- This part frames the hole at a plush dog's rear where 9 mm toy treats roll out.
- It sits on the end of a rectangular spout, 19 mm wide and 13 high outside, 16 x 10 inside; a guide rail on each side plate narrows the treats' way to 10 mm. Datum: the spout's end face and centre.
- The spout's top and bottom walls are 1.5 mm thick. Each is split down the middle into two free edges, 8 mm long from the side plates, which can spring inward.
- Each of these walls carries a barb across its width. It rises from nothing at the end face to 0.6 mm, and its catch faces up the spout, 1.9 mm from the end. The body's rear wall joins the top wall 3.2 mm up the spout from the catch, and another joins the bottom wall 6.5 mm up from it; there neither can give.
- The plush skin leaves an opening 35 mm wide round the spout.
- It is pushed on by hand, once, without tools or glue, and must not come off in play. No sharp edges; nothing may narrow the treats' way.
- 200,000 a year, in the plush's colour.

The spout already has barbs and a bottom wall that gives, so the ring itself can be rigid. It is one ABS moulding with no slide, parted in its flange.

The flange is 33 x 22.5 mm and 1.5 thick, with 6 mm corners. It fills the skin's 35 mm opening with 1 mm to spare at each side. The window is 19.3 x 14.5 mm, which passes the spout and its barbs with 0.15 mm all round and stays outside the treats' way.

Two ledges, 3 mm wide, reach in from the top and bottom of the window to leave 13.3 mm between them. They drop behind the barbs with 0.1 mm of play. They press on the middle of the spout, where its split walls are softest. Ledges 8 mm wide and 13.1 mm apart, pushed straight on, would overlap the barbs by 0.55 mm each, and their ends would reach within 4 mm of the side plates, where the walls are stiffer: they would strain by 1.5 x thickness x deflection / length² = 1.5 x 1.5 x 0.55 / 4² = 7.7%. The top wall, held 3.2 mm from its catch, would strain by 12%, however narrow the ledge. ABS yields at 2 to 3%, so the ring goes on at a tilt of some 15°, hooked over the top barb first and then pushed over the bottom one. At that tilt the ledges' edges stand only 13.3 x cos 15° = 12.85 mm apart, and a square bottom ledge would butt against the end of the 13 mm spout. So it has a ramp on the face that goes on first, 0.5 mm high and 1 mm long, whose foot clears the spout: 13.8 x cos 15° = 13.3 mm. The top ledge is the same, so that the ring fits either way up. Only the bottom wall then gives, by 13 + 0.6 - 13.3 = 0.3 mm, or 0.35 mm with 5° of the tilt left, at 6.5 mm from where it is held, and strains by 1.5 x 1.5 x 0.35 / 6.5² = 1.9%, once. Draft takes 0.1 mm off the barbs toward the split, so at least 0.6 - 0.3 - 0.1 = 0.2 mm of each ledge stays behind its barb; this snap and its hold must be tested.

A rim 1.4 mm thick at its root runs on for 2 mm, flush with the spout's end, and hides the barbs.

The part in FreeCAD (millimetres):

```python
"""Outlet ring. Z points out of the spout, and z = 0 is the flange's inner face, 3.5 mm up the spout from its end."""

import math

import FreeCAD as App
import Part
from FreeCAD import Vector

WALL = 1.5
CHUTE_H = 10
CHUTE_END = 84
BEZEL_AT, BEZEL_SIZE, BEZEL_BARB, BEZEL_LEDGE = 80.5, (33, 22.5), 0.6, 3
LEDGE_RAMP = 0.5, 1  # high and long, on the face that goes on first
PLATE_OUT = 9.5


def pad(length, width, radius, z):
    """A rectangle with round corners, as a wire at height z."""
    x, y = length / 2, width / 2
    corners = [(x - radius, y - radius, 0), (radius - x, y - radius, 90),
               (radius - x, radius - y, 180), (x - radius, radius - y, 270)]
    arcs = []
    for cx, cy, start in corners:
        angles = [math.radians(start + turn) for turn in (0, 45, 90)]
        arcs.append([Vector(cx + radius * math.cos(a), cy + radius * math.sin(a), z) for a in angles])
    edges = []
    for i, points in enumerate(arcs):
        edges.append(Part.Arc(*points).toShape())
        edges.append(Part.LineSegment(points[2], arcs[(i + 1) % 4][0]).toShape())
    return Part.Wire(edges)


window = (2 * PLATE_OUT + 0.3, CHUTE_H + 2 * (WALL + BEZEL_BARB) + 0.3)
height = CHUTE_END - BEZEL_AT

flange = Part.Face(pad(*BEZEL_SIZE, 6, 0)).extrude(Vector(0, 0, WALL))
length, width, radius = window[0] + 2.8, window[1] + 2.8, 1.5
inset = (height - WALL) * math.tan(math.radians(2))
collar = Part.makeLoft([pad(length, width, radius, WALL),
                        pad(length - 2 * inset, width - 2 * inset, radius - inset, height)], True, True)
part = flange.fuse(collar).removeSplitter()
part = part.cut(Part.makeBox(window[0], window[1], height + 2, Vector(-window[0] / 2, -window[1] / 2, -1)))

tip, (high, long) = CHUTE_H / 2 + WALL + 0.15, LEDGE_RAMP
ledge = [(tip + high, 0), (tip, long), (tip, WALL), (tip + 1, WALL), (tip + 1, 0)]
for way in (1, -1):  # ledges behind the barbs of the chute: the top one is hooked on at a tilt, then the bottom one snaps
    points = [Vector(-BEZEL_LEDGE / 2, way * y, z) for y, z in ledge]
    outline = Part.makePolygon(points + points[:1])
    part = part.fuse(Part.Face(outline).extrude(Vector(BEZEL_LEDGE, 0, 0)))

result = part.removeSplitter()
Part.show(result)
```
